Two leads leave a nutrunner's motor, each through a fitting that turns its wires downward and holds the jacket. One design serves both places. Positions are from the centre of the flat seat, y up.

- Seat at least 25 x 25 mm, with M2.5 threads at x = ±7 mm and an 8.2 mm wire hole at (−3.5, 5.5).
- At one place an M3 earth screw sits at (4.5, 5.5), with a 6 mm ring lug pointing toward the centre.
- The lead is 7 mm thick and leaves toward −y; its jacket ends at y = −3.
- A flat lid of 20 x 21 mm closes the outer side. It has a rib 1.5 mm wide and 1 mm high at y = −7, and shares the two screws.
- Filled with silicone after wiring; oil mist, and pulls on the lead.
- 400 a year, without mould cost.

At 400 a year with no mould allowed, the fitting is milled from black PA6-GF30 plate, so every pocket opens to the front or back. The body is 20 x 21 x 9 mm on a 2 mm rim of 23 x 24 mm.

A 7 mm channel runs up from the lower edge and widens at the top, where the wires turn. It is only 6.2 mm deep, so the lid squeezes the jacket by 0.8 mm. Opposite the lid's rib a groove 4 mm wide and 1 mm deep lets the jacket kink, which holds it against a pull.

An 8 mm nose, 4.2 mm long, enters the wire hole. It locates the fitting and lines the metal edge; the wires pass through its 6 mm bore. Beside it a well is cut right through for the earth screw and lug. At the other place the well is simply filled with silicone.

The part in build123d (millimetres):

```python
"""Lead outlet."""

from build123d import *

CLEAR = {2.5: 2.9, 3: 3.4, 4: 4.5, 5: 5.5}
OUTLET_W, OUTLET_H, OUTLET_T, OUTLET_R = 20, 21, 9, 2
OUTLET_RIM, OUTLET_RIM_T = 1.5, 2
OUTLET_SCREW_X = 7
LEAD_D = 7
WIRE_HOLE_D, WIRE_HOLE_X, WIRE_HOLE_Y = 6, -3.5, 5.5
EARTH_X, LUG_SLOT_W = 4.5, 4  # the earth screw goes into the frame beside the wire hole, under the outlet
GRIP_Y = -7
GRIP_DEPTH = 1
GRIP_GROOVE_W = 4
CHANNEL_H = 6.2  # the lid squeezes the lead to this
NOSE_D, NOSE_L = 8, 4.2  # locates the outlet and lines the wires' hole
DOWN = (Align.CENTER, Align.CENTER, Align.MAX)


def outlet_room():
    """The lead's channel, and the room across its head where the cores turn."""
    with BuildSketch() as room:
        SlotCenterPoint((0, -OUTLET_H / 2), (0, WIRE_HOLE_Y), LEAD_D)
        with Locations(((WIRE_HOLE_X + EARTH_X) / 2, WIRE_HOLE_Y)):
            SlotCenterToCenter(EARTH_X - WIRE_HOLE_X, LEAD_D)
    return room.sketch


def earth_well():
    """Open to the frame, for the earth screw and its lug."""
    with BuildSketch() as well:
        with Locations((EARTH_X, WIRE_HOLE_Y)):
            Circle(LEAD_D / 2)
        SlotCenterPoint((EARTH_X / 2, WIRE_HOLE_Y / 2), (0, 0), LUG_SLOT_W)
    return well.sketch


def drilled(diameter, depth):
    Cylinder(diameter / 2, depth, align=DOWN, mode=Mode.SUBTRACT)


def from_above(points, height):
    return [Pos(x, y, height) for x, y in points]


OUTLET_SCREWS = [(-OUTLET_SCREW_X, 0), (OUTLET_SCREW_X, 0)]

with BuildPart() as outlet:
    for rim, height in ((OUTLET_RIM, OUTLET_RIM_T), (0, OUTLET_T)):
        with BuildSketch():
            RectangleRounded(OUTLET_W + 2 * rim, OUTLET_H + 2 * rim, OUTLET_R + rim)
        extrude(amount=height)
    extrude(Pos(Z=OUTLET_T - CHANNEL_H) * outlet_room(), OUTLET_T, mode=Mode.SUBTRACT)
    extrude(earth_well(), OUTLET_T, mode=Mode.SUBTRACT)
    with BuildSketch(Plane.XY.offset(OUTLET_T - CHANNEL_H)):
        with Locations((0, GRIP_Y)):
            SlotOverall(LEAD_D, GRIP_GROOVE_W)
    extrude(amount=-GRIP_DEPTH, mode=Mode.SUBTRACT)
    with Locations((WIRE_HOLE_X, WIRE_HOLE_Y)):
        Cylinder(NOSE_D / 2, NOSE_L, align=DOWN)
    for points, diameter in (([(WIRE_HOLE_X, WIRE_HOLE_Y)], WIRE_HOLE_D), (OUTLET_SCREWS, CLEAR[2.5])):
        with Locations(from_above(points, OUTLET_T)):
            drilled(diameter, OUTLET_T + NOSE_L)

result = outlet.part
```
